In a robot joint the thin brim of a gear's flexible cup is clamped against the housing, and the plate between them is yours to design. Call the brim's top face zero. The brim has a central recess, 114 mm across and 2.5 mm deep, with a 79 mm opening through its floor; the housing's seat is at +5 mm in a 142 mm bore, and motor windings begin at +6.5 mm. Twelve M5 screws pass through on a 130 mm circle, and halfway between them a 4 mm hex driver must pass. The plate carries a sealed 52 mm ball bearing, 7 mm wide, from −4 to +3 mm, for a shaft that has to run true to the gear at 2020 rpm. Grease must stay on the gear's side. A brake stop sends 587 N m through the clamped faces; 6,000 plates are needed each year.

The shaft must follow the gear and not the housing, so the plate centres itself in the brim's recess. Its pilot is 1.5 mm long with 0.012 mm of play, and the rim is 141.6 mm, clear of the 142 mm bore. Pilot and bearing seat are turned together in 6061-T6 to keep them concentric.

The rim is 5 mm thick and flat on both sides, because the stop torque crosses it by friction. At 0.15 each screw has to pull 587 / (12 × 0.15 × 0.065 m) = 5.0 kN.

A hub reaches down round the bearing and leaves 3.5 mm of wall. A lip with a 48 mm opening stops the bearing on the motor side.

For the grease, a groove 1.4 mm wide and 0.78 mm deep takes a 1 mm O-ring just outside the recess and inside the screws, so nothing leaks along their holes. Twelve 5.5 mm holes pass the screws and twelve of 5.2 mm the driver.

The model, in FreeCAD:

```python
"""Large end plate. z runs from the joint's output face toward the motor; the brim's top face is at z = 47."""

import math
import FreeCAD as App
import Part
from FreeCAD import Vector

CLEAR = {2: 2.4, 2.5: 2.9, 3: 3.4, 4: 4.5, 5: 5.5, 6: 6.6, 8: 9}
PRESS = 0.012
TRUE_FIT = 0.012  # on the diameter: play of the pilot in the brim's recess
BEARING_WIDE = 7
BRIM_SEAL = dict(land=0.2, wide=1.4, deep=0.78)  # O-ring in the end plate, on the flexspline's brim

screws, pcd, access = 12, 130, 5.2
gear_d, race_d, out_z, spline, race, brim, end_plate = 142, 114, 9, 18, 16, 3, 5
gear_m, bearing_d = 5, 52

gear_angles = [180 + 360 * k / screws for k in range(screws)]
flange_angles = [a + 180 / screws for a in gear_angles]
race_z = out_z + spline
brim_z = race_z + race + 1
seat_z = brim_z + brim + end_plate
brim_top = brim_z + brim
brim_seal_r = race_d / 2 + BRIM_SEAL["land"] + BRIM_SEAL["wide"] / 2
bearing_r = (bearing_d - PRESS) / 2


def broken(points):
    """A closed outline; a third number on a corner chamfers it by so much."""
    out = []
    for before, here, after in zip(points[-1:] + points[:-1], points, points[1:] + points[:1]):
        for other in (before, after) if len(here) == 3 else (None,):
            share = here[2] / math.dist(here[:2], other[:2]) if other else 0
            out.append(tuple(here[i] + ((other or here)[i] - here[i]) * share for i in (0, 1)))
    return out


def half_section(points):
    """The sketch of a round piece, from (radius, z)."""
    corners = [Vector(r, 0, z) for r, z in broken(points)]
    return Part.Face(Part.makePolygon(corners + corners[:1]))


def ring(inner, outer, low, high):
    return [(inner, low), (outer, low), (outer, high), (inner, high)]


def hole(radius, angle, z, d, depth):
    """A drilled hole that enters at z and runs along -z."""
    a = math.radians(angle)
    return Part.makeCylinder(d / 2, depth + 0.2, Vector(radius * math.cos(a), radius * math.sin(a), z - depth))


def gear_ring_holes(z, deep):
    """Screw holes, and between them the ways for a straight driver to the flange screws"""
    return ([hole(pcd / 2, a, z, CLEAR[gear_m], deep) for a in gear_angles]
            + [hole(pcd / 2, a, z, access, deep) for a in flange_angles])


def end_plate_section():
    """Its pilot centres it in the gear's brim; its rim stands clear of the housing."""
    seat, outer, low = bearing_d / 2, gear_d / 2 - 0.2, seat_z - 2 - BEARING_WIDE
    pilot, under = (race_d - TRUE_FIT) / 2, brim_top - brim / 2
    return [(bearing_r, low, 0.5), (seat + 3.5, low, 0.5), (seat + 3.5, under), (pilot, under, 0.2), (pilot, brim_top), (outer, brim_top), (outer, seat_z, 0.5),
            (seat - 2, seat_z), (seat - 2, low + BEARING_WIDE), (bearing_r, low + BEARING_WIDE)]


axis = Vector(0, 0, 1)
plate = half_section(end_plate_section()).revolve(Vector(0, 0, 0), axis, 360)
groove = ring(brim_seal_r - BRIM_SEAL["wide"] / 2, brim_seal_r + BRIM_SEAL["wide"] / 2, brim_top, brim_top + BRIM_SEAL["deep"])
plate = plate.cut(half_section(groove).revolve(Vector(0, 0, 0), axis, 360))
plate = plate.cut(gear_ring_holes(seat_z, end_plate + 0.5))

result = plate
Part.show(result)
```
